Two air bellows in a row on a finger must be joined by a fitting that passes air between them. Sizes run along the common axis from the middle of the joint.

- Each side has a soft neck, 8 mm bore and 1 mm wall, with its mouth at 3.6 mm. It runs out through a fixed steel eye of 10.6 mm, between 8.4 and 9.6 mm.
- Each neck's 11.4 mm lip, between 6.2 and 8.1 mm, must squeeze through that eye with the fitting already in place.
- Beyond the eye the folds are at least 8.2 mm inside. Shut, they leave 14.3 mm between eyes, and a similar fitting enters from the far end.
- Half open, the folds tend to bow sideways and need guiding.
- 1 bar of pressure, 0.6 bar of vacuum, about 13 cm³ of free air in 1 s.
- The chain leans a few degrees here; 54,000 a year.

The neck has to seal on this part without a clamp. I make the spigot 8.4 mm, 0.4 mm tight in the bore, with an 8.8 mm barb that starts at 5.8 mm. The barb ends short of the steel eye, so the neck can swell over it. From there on the part is only 6.8 mm thick, which gives the lip 0.6 mm to duck into; it needs 0.4 mm.

That slim part runs on as a nose, 6.5 mm past the eye, and tapers to 6.3 mm. It guides the folds against bowing. Two noses in a shut bellows still clear each other by 1.3 mm.

The collar is 9.6 mm wide and stops 0.5 mm from each neck's mouth, so the chain can lean. The bore is 4.2 mm in the middle and opens toward both ends for the core pins. Acetal slides into the necks easily and moulds well at 54,000 a year, parted along the axis.

The model, in build123d:

```python
"""Connector."""

import math
from build123d import *

SHEET = 1.2
SPAN = 18  # from eye to eye
DRAFT = 1
SHOULDER_PLAY = 0.1
END_WALL = 0.5
NECK_L = 6
COLLAR_D, COLLAR_GROOVE = 9.6, 0.5
SPIGOT_D, SPIGOT_L, BARB_D, BARB_L = 8.4, 2.2, 8.8, 1.8  # the barb lies short of the eye, so the neck swells freely over it
SHANK_D, LOCK_D, LOCK_LAND, LOCK_PLAY = 7.8, 9.2, 0.2, 0.1
NOSE_D, NOSE_TIP_D, NOSE_REACH, NOSE_R = 6.8, 6.3, 6.5, 0.5
AIR_BORE, ROOT_R = 4.2, 0.3
COLLAR_GAP = 0.5  # at a neck's mouth, so that the chain can lean
COLLAR_END = SPAN / 2 + SHEET / 2 - NECK_L - COLLAR_GAP
BARB_START = COLLAR_END + COLLAR_GAP + SPIGOT_L
LOCK_START = SPAN / 2 + SHEET / 2 + SHOULDER_PLAY + END_WALL + LOCK_PLAY
NOSE_END = SPAN / 2 + SHEET / 2 + NOSE_REACH


def sin(degrees):
    return math.sin(math.radians(degrees))


def spigot(locks):
    """The outline that enters a bellows: spigot, barbs and nose. A connector's is slim from its first barb on, so the neck's lip can duck under its eye."""
    seal = [(SPIGOT_D / 2, COLLAR_END), (SPIGOT_D / 2, BARB_START), (BARB_D / 2, BARB_START)]
    lock = [(SHANK_D / 2, BARB_START + BARB_L), (SHANK_D / 2, LOCK_START), (LOCK_D / 2, LOCK_START), (LOCK_D / 2, LOCK_START + LOCK_LAND)]
    barbs = seal + lock if locks else seal
    return [*barbs, (NOSE_D / 2, barbs[-1][1] + BARB_L), (NOSE_TIP_D / 2, NOSE_END)]


def roots(profile, *corners):
    """The profile's corners at these places, for rounding."""
    return [profile.vertices().sort_by_distance((r, z, 0))[0] for r, z in corners]


def opened(bore, length):
    """The radius at the mouth of a cored hole."""
    return bore / 2 + length * sin(DRAFT / 2 + 0.1)


half = [(COLLAR_D / 2, COLLAR_END), *spigot(locks=False), (opened(AIR_BORE, NOSE_END), NOSE_END)]
with BuildPart() as part:
    with BuildSketch(Plane.XZ) as profile:
        Polygon(*half, (AIR_BORE / 2, 0), *[(r, -z) for r, z in half[::-1]], align=None)
        fillet(roots(profile, (SPIGOT_D / 2, COLLAR_END), (SPIGOT_D / 2, -COLLAR_END)), ROOT_R)
        fillet(roots(profile, (NOSE_TIP_D / 2, NOSE_END), (NOSE_TIP_D / 2, -NOSE_END)), NOSE_R)
        with Locations((COLLAR_D / 2, 0)):
            Circle(COLLAR_GROOVE, mode=Mode.SUBTRACT)
    revolve(axis=Axis.Z)

result = part.part
```
